Front half of the cover over a water cannon's drives. Datum: riser flange centre; −y forward, z up.

- Rear half: its rim laps outside this one. The seam runs from y 18 at z −20 through −10 at z 170 and −54 at z 206 toward −58 at z 320, with R40 corners
- Outline at the seam: z 32 to 265, widest 195 each side near z 197
- M5 screws into the frame, x/z: −105/210 and 56/210 with seats at y −111; −95/98 and 29/71 at y −52
- M5 into the rear half at x ±167, z 247, y −56.5
- Barrel: 62 mm, tilting about y −64, z 210 from −50° to 100°
- Turning neck: 88 mm, on the z axis; water must drain there
- Mechanism and leads inside between x −165 and 180
- Sun, spray, stones; removed for service; 1,200 yearly

Sun and a visible place call for ASA, which keeps its colour outdoors. At 1,200 a year a mould pays, and it forms bosses and ribs along with the 3 mm skin.

The mould opens along y, so the sides lean 8° and the seam faces backward. The barrel's slot is 73 to 74 mm wide, at least 5 mm clear on each side along its straight edges, with a round end near z 143 for the lowest aim, where just under 4 mm is left. It runs out through the roof, since the barrel also tilts past upright. The mould shuts on itself across this slot, so the roof's inside leans 3.5°.

Each screw sits in a 13 mm recess with a 3 mm floor. The holes are 6.4 mm for M5: between the two upper frame screws, 161 mm apart, ASA grows about 0.6 mm over 40 °C. At the top, hollow posts reach back to the rear half.

Four upright ribs stiffen the broad front. A notch 4 to 5 mm clear of the neck lets water out.

The part in build123d (millimetres):

```python
"""Front shell."""

import functools
import math
from build123d import *

TILT_Z = 210
WHEEL_Z = 70
SHUT_OFF = 3.5  # the lean of the shell's edges at which cavity and core shut on each other
WALL, SHELL_TOP, SHELL_BOTTOM, LAP_GAP, LAP = 3, 265, 32, 0.3, 1.5
OUTLINE = [(0, SHELL_BOTTOM, 0), (85, SHELL_BOTTOM, 34), (197, 184, 48), (186, SHELL_TOP, 36), (0, SHELL_TOP, 0)]
FRONT = [(100, SHELL_BOTTOM, 0), (-59, SHELL_BOTTOM, 8), (-61, 130, 30), (-119, 188, 44), (-119, SHELL_TOP, 55), (100, SHELL_TOP, 0)]
REAR = [(-100, SHELL_BOTTOM, 0), (72, SHELL_BOTTOM, 16), (72, SHELL_TOP, 76), (-100, SHELL_TOP, 0)]
SEAM = [(18, 0, 0), (-10, 170, 40), (-54, 206, 40), (-58, 300, 0)]
FRONT_DRAFT, REAR_DRAFT, TOP_DRAFT, CREASE = 8, [(31, 0, 0), (31, 155, 100), (19, 205, 100), (19, 300, 0)], 2, 16
SLOT_W, SLOT_END, SLOT_R, NOTCH_D = 73, 144, 32, 96
REAR_SLOT_END, REAR_SLOT_FLARE = 204, 14  # leave room in the rear half for the hood on the raised barrel's back, and for the cable conduit beside and under it
RECESS_D, BOSS_D = 13, 18
BOSS_ROOT_R, OUTLET_HOLE = WALL / 2, 26.5  # the fillet under the rear half's deep bosses, and its hole for the supply plug
SHELL_HOLE = 6.4  # takes up the stack of castings and brackets, and the shell's growth in the sun
TOP_SCREWS = [(-167, 247, -91), (167, 247, -91)]  # x, z, and y of the head's seat
FRONT_SCREWS = [(-105, TILT_Z, -114), (56, TILT_Z, -114), (-95, 98, -55), (29, WHEEL_Z + 1, -55)]
TOP_JOINT = -56.5  # where the top screws' bosses meet, within the lap of the two halves
ROOF_FROM = TOP_JOINT + 5  # where the front half's roof begins to lean inside
GATE_X = 60
GATE_W = 14
GATE_ROOM = 1
RIBS_X, RIB_CREST = ((-150, -130, 85, 168), (-92, 92)), (-109, 65)  # in the front and the rear half
CARRIER_Y = 38
REAR_SCREWS = [(x, z, CARRIER_Y + WALL) for z in (110, 206) for x in (-64, 64)]
BOX_H = 27
BOX_Z = 151
GASKET_FITTED = 2
BOX_LID_T = 2
SOCKET_AT = (14, 8)
LOOP_D = 7
P_CLIP_REACH = 5
LOOP_SLANT = 45
LOOP_RUN = 110
X, Y, Z = Vector(1, 0, 0), Vector(0, 1, 0), Vector(0, 0, 1)


def tan(degrees):
    return math.tan(math.radians(degrees))


def facing(at, way):
    """The place of a screw or fitting whose own +Z looks along way."""
    return Plane(Vector(at), z_dir=Vector(way)).location


def rounded(corners):
    """A sketch through corners (u, v) or (u, v, radius)."""
    with BuildSketch() as sketch:
        Polygon(*[corner[:2] for corner in corners], align=None)
        for u, v, radius in (corner for corner in corners if len(corner) > 2 and corner[2]):
            fillet(sketch.vertices().sort_by_distance((u, v, 0))[0], radius)
    return sketch.sketch


def spindle(at, way, steps):
    """A round boss, recess or pin along way, from its (radius, distance) corners."""
    section = Wire.make_polygon([(r, 0, z) for r, z in [(0, steps[0][1]), *steps, (0, steps[-1][1])]])
    return Solid.revolve(Face(section), 360, Axis.Z).moved(facing(at, way))


CONTROL_BOX = Plane((0, CARRIER_Y, BOX_Z), x_dir=-X, z_dir=Y)
SUPPLY_OUTLET = CONTROL_BOX.location * Location((*SOCKET_AT, BOX_H + GASKET_FITTED + BOX_LID_T), (0, 0, 180 + LOOP_SLANT))  # x runs along the pan's lead
LOOP_CLIP = SUPPLY_OUTLET * Location((LOOP_RUN, LOOP_D + P_CLIP_REACH, REAR[1][0] + WALL + LAP_GAP - SUPPLY_OUTLET.position.Y), (0, 0, -90))


def across(corners, z, inset=0):
    """Where an outline with rounded corners, moved to its left by inset, lies at height z."""
    for a, b, c in zip(corners, corners[1:], corners[2:]):
        corner = Vector(*b[:2])
        come, go = (corner - Vector(*a[:2])).normalized(), (Vector(*c[:2]) - corner).normalized()
        turn = math.copysign(1, come.cross(go).Z)
        first, last = come.cross(Z) * turn, go.cross(Z) * turn
        centre, radius = corner - come * b[2] * tan(come.get_angle(go) / 2) - first * b[2], b[2] - turn * inset
        begin, end = centre + first * radius, centre + last * radius
        if z < begin.Y:
            return begin.X + (z - begin.Y) * come.X / come.Y
        if z <= end.Y:
            return centre.X + turn * math.sqrt(radius**2 - (z - centre.Y) ** 2)
    return end.X + (z - end.Y) * go.X / go.Y


@functools.cache
def skin(side, inset):
    """The front (-1) or rear (1) of the shell, lofted through level sections that run on past the seam."""
    low, high = SHELL_BOTTOM + inset, SHELL_TOP - inset
    foot = [low + 16 * (1 - math.cos(math.radians(a))) for a in range(12, 73, 15)]
    crown = [high - 40 * (1 - math.cos(math.radians(a))) for a in range(72, 5, -11)]
    sections = []
    for z in [*foot, *[foot[-1] + (crown[0] - foot[-1]) * k / 26 for k in range(1, 26)], *crown]:
        slope = tan(FRONT_DRAFT if side < 0 else across(REAR_DRAFT, z))
        seam, half = across(SEAM, z), across(OUTLINE, z, inset) - inset * slope**2 / 2
        depth = side * (across(FRONT if side < 0 else REAR, z, side * inset) - seam)
        edge, corner = min(CREASE - 0.8 * inset, 0.7 * depth), half - slope * depth
        lean = tan(TOP_DRAFT) * (2 * z - low - high) / (high - low)
        right = [(half + 8 * slope, -8), (corner + slope * edge, depth - edge), (corner, depth), (corner - edge, depth)]
        p = [Vector(x, seam + side * d, z - lean * d) for x, d in [*right, *[(-x, d) for x, d in right[::-1]]]]
        sections.append(Wire([Edge.make_line(*p[:2]), Edge.make_bezier(*p[1:4]), Edge.make_line(*p[3:5]), Edge.make_bezier(*p[4:7]), Edge.make_line(*p[6:]), Edge.make_line(p[7], p[0])]))
    return Solid.make_loft(sections)


def beyond_seam(side):
    """All that lies on the other side of that half's parting."""
    far = -side * 260
    return extrude(Plane.YZ * Pos(-LAP * (side > 0), 0) * rounded([(SEAM[0][0], -20), *SEAM[1:-1], (SEAM[-1][0], 320), (far, 320), (far, -20)]), 260, both=True, mode=Mode.PRIVATE)


def slot_cutter(side):
    """The barrel's slot, widening toward the half's outside."""
    end, flare = (SLOT_END, 1.4) if side < 0 else (REAR_SLOT_END, REAR_SLOT_FLARE)
    sections = [Plane.XZ.offset(-y) * rounded([(-half, end - grow, SLOT_R), (half, end - grow, SLOT_R), (half, 290), (-half, 290)]) for y, grow in ((-side * 70, -0.7), (side * 140, flare)) for half in [SLOT_W / 2 + grow - 0.7 * (side < 0)]]
    return loft(sections, ruled=True, mode=Mode.PRIVATE)


def notch_cutter(side):
    """The gap round the pan neck, through which the shell drains; it opens toward the seam."""
    r = NOTCH_D / 2
    end, mouth = (r + 1 + run * tan(SHUT_OFF) for run in (-r, 40))
    return extrude(Plane.XY.offset(SHELL_BOTTOM - 45) * rounded([(-end, side * r, r - 1), (end, side * r, r - 1), (mouth, -side * 40), (-mouth, -side * 40)]), 53, dir=Z, mode=Mode.PRIVATE)


def gate_pocket():
    """In the rear half's lap, under the front half's gate; it runs out in a ramp."""
    rim, floor = across(SEAM, SHELL_BOTTOM), SHELL_BOTTOM + LAP_GAP - GATE_ROOM
    ramp = rounded([(rim - 6, floor - 6 * tan(TOP_DRAFT)), (rim, floor), (rim + 3 * WALL, floor + WALL), (rim - 6, floor + WALL)])
    plan = rounded([(way * (GATE_W / 2 + 3 - run * tan(TOP_DRAFT)) - GATE_X, rim + run) for way, run in ((-1, -10), (1, -10), (1, 10), (-1, 10))])
    return extrude(Plane.YZ.offset(-GATE_X) * ramp, GATE_W, both=True, mode=Mode.PRIVATE) & extrude(plan, 2 * SHELL_BOTTOM, dir=Z, mode=Mode.PRIVATE)


def screw_recess(x, z, seat, side):
    """The boss behind a recessed screw, and the recess with its hole."""
    at, way = Vector(x, seat, z), Y * side
    return spindle(at, way, [(BOSS_D / 2, -WALL), (BOSS_D / 2 + 0.8, 45)]), spindle(at, way, [(SHELL_HOLE / 2, -WALL), (SHELL_HOLE / 2 + 0.05, 0), (RECESS_D / 2, 0), (RECESS_D / 2 + 0.8, 45)])


@functools.cache
def shell_parts(side):
    """A half's outside, its room less bosses and ribs, and its recesses and holes."""
    inset = 0 if side < 0 else -WALL - LAP_GAP
    bosses, recesses = map(list, zip(*[screw_recess(*screw, side) for screw in ([*FRONT_SCREWS, *TOP_SCREWS] if side < 0 else REAR_SCREWS)]))
    for x, z, seat in TOP_SCREWS:
        at = Vector(x, TOP_JOINT, z)
        if side < 0:
            reach = TOP_JOINT - seat - WALL
            bosses.append(spindle(at, -Y, [(5.2, 0), (5.5, reach + 1)]) - spindle(at, -Y, [(2.8, -1), (2.65, reach + 1)]))
        else:
            bosses.append(spindle(at, Y, [(5.5, 0), (6.3, 90)]) - spindle(at, Y, [(3, -1), (3, 8), (2.8, 8), (2.5, 91)]))
    for x in RIBS_X[side > 0]:
        bosses.append(loft([Plane.XZ.offset(-RIB_CREST[side > 0] - side * rise) * Pos(x, TILT_Z - 10) * Rectangle(1.4 + rise / 30, 110) for rise in (0, 15)], ruled=True))
    if side > 0:
        recesses.append(spindle(CONTROL_BOX.from_local_coords((*SOCKET_AT, REAR[1][0] - inset - CARRIER_Y)), Y, [(OUTLET_HOLE / 2 + up * tan(SHUT_OFF), up) for up in (-WALL - 1, 1)]))
        bosses.append(spindle(LOOP_CLIP.position, -Y, [(5.8, 0), (5.5, 11)]))
        recesses.append(spindle(LOOP_CLIP.position, -Y, [(3, -1), (3, 8), (2.8, 8), (2.8, 9)]))
    inside = skin(side, inset + WALL) - bosses
    if side > 0:
        roots = [edge for edge in inside.edges().filter_by(GeomType.BSPLINE) for x, z, _ in REAR_SCREWS if all(math.hypot((edge @ t).X - x, (edge @ t).Z - z) < BOSS_D / 2 + 1 for t in (0, 0.5, 1))]
        inside = inside.fillet(BOSS_ROOT_R, roots) + gate_pocket()
    else:  # the roof leans inside, since the mould shuts on it across the slot
        inside = inside.split(Plane((0, ROOF_FROM, SHELL_TOP - WALL), z_dir=Z - Y * tan(SHUT_OFF)), Keep.BOTTOM)
    return skin(side, inset), inside, recesses


side = -1

outside, inside, recesses = shell_parts(side)
with BuildPart() as shell:
    add(outside - beyond_seam(side))
    add(inside, mode=Mode.SUBTRACT)
    add([*recesses, slot_cutter(side), notch_cutter(side)], mode=Mode.SUBTRACT)

result = shell.part
```
